In a robot joint, a gear's steel output flange is screwed against a cast aluminium hub, and something must hold the two on one axis. Both have a 22 mm H7 bore. Taking their joint face as datum, the hub's wall is 6 mm thick round the bore, with a 28 mm flat recess behind it. Inside the output, a ball bearing fills the bore from 7 mm in and must not be touched. The output is fitted by hand after the hub is ready, and comes off for service, when the centring piece must stay in the hub. Screws carry the torque. The joint runs up to 50 °C warmer than at assembly. Two joints per robot make 600 a year.

One piece needs two different fits: tight in the hub, sliding in the output. It is turned from C45 in one chucking where possible, so that both diameters share an axis.

The neck is 22.05 mm. In the largest H7 bore, 22.021 mm, it is still 0.029 mm tight. A 50 °C rise takes off about 22 × 11 × 10⁻⁶ × 50 = 0.012 mm, as aluminium grows more than steel, so it stays tight.

The nose is 21.98 mm, so the output goes on by hand and cannot drag the bush out. It reaches 6 mm in and stops 1 mm short of the bearing. A 0.5 mm chamfer leads it in.

A head 26 mm across and 4 mm high lands in the recess and sets the depth, so the press needs no gauge. The bore is 15 mm, which leaves a 3.5 mm wall. Blackening protects the steel without upsetting the fits.

The model, in FreeCAD:

```python
"""Centring bush 22."""

import FreeCAD as App
import Part
from FreeCAD import Vector

FIT = 0.04
LEAD = 0.5
BUSH_22 = dict(bore=15, d=22, length=16, head=26, head_high=4, reach=6, tight=0.05)  # reach: the nose, which enters the output; tight: the neck in the hub


def eased(outline):
    """An outline of points (radius, z) or (radius, z, chamfer), with its chamfers drawn."""
    points = []
    for before, (r, z, *size), after in zip(outline[-1:] + outline[:-1], outline, outline[1:] + outline[:1]):
        corner = Vector(r, 0, z)
        steps = [(Vector(other[0], 0, other[1]) - corner).normalize() * size[0] for other in (before, after)] if size else [Vector()]
        points += [corner + step for step in steps]
    return points


def bush_outline(bush):
    """Its neck is tight in the hub, and its nose a sliding fit in the gear's output. z = 0 is the tip of the nose."""
    bore, nose, neck, under_head = bush["bore"] / 2, (bush["d"] - FIT / 2) / 2, (bush["d"] + bush["tight"]) / 2, bush["length"] - bush["head_high"]
    return [(bore, 0, 0.3), (nose, 0, LEAD), (nose, bush["reach"]), (neck, bush["reach"] + LEAD), (neck, under_head), (bush["head"] / 2, under_head, 0.3), (bush["head"] / 2, bush["length"], 0.3), (bore, bush["length"], 0.3)]


bush = BUSH_22
outline = bush_outline(bush)

points = eased(outline)
profile = Part.Face(Part.makePolygon(points + points[:1]))

result = profile.revolve(Vector(0, 0, 0), Vector(0, 0, 1), 360)
Part.show(result)
```
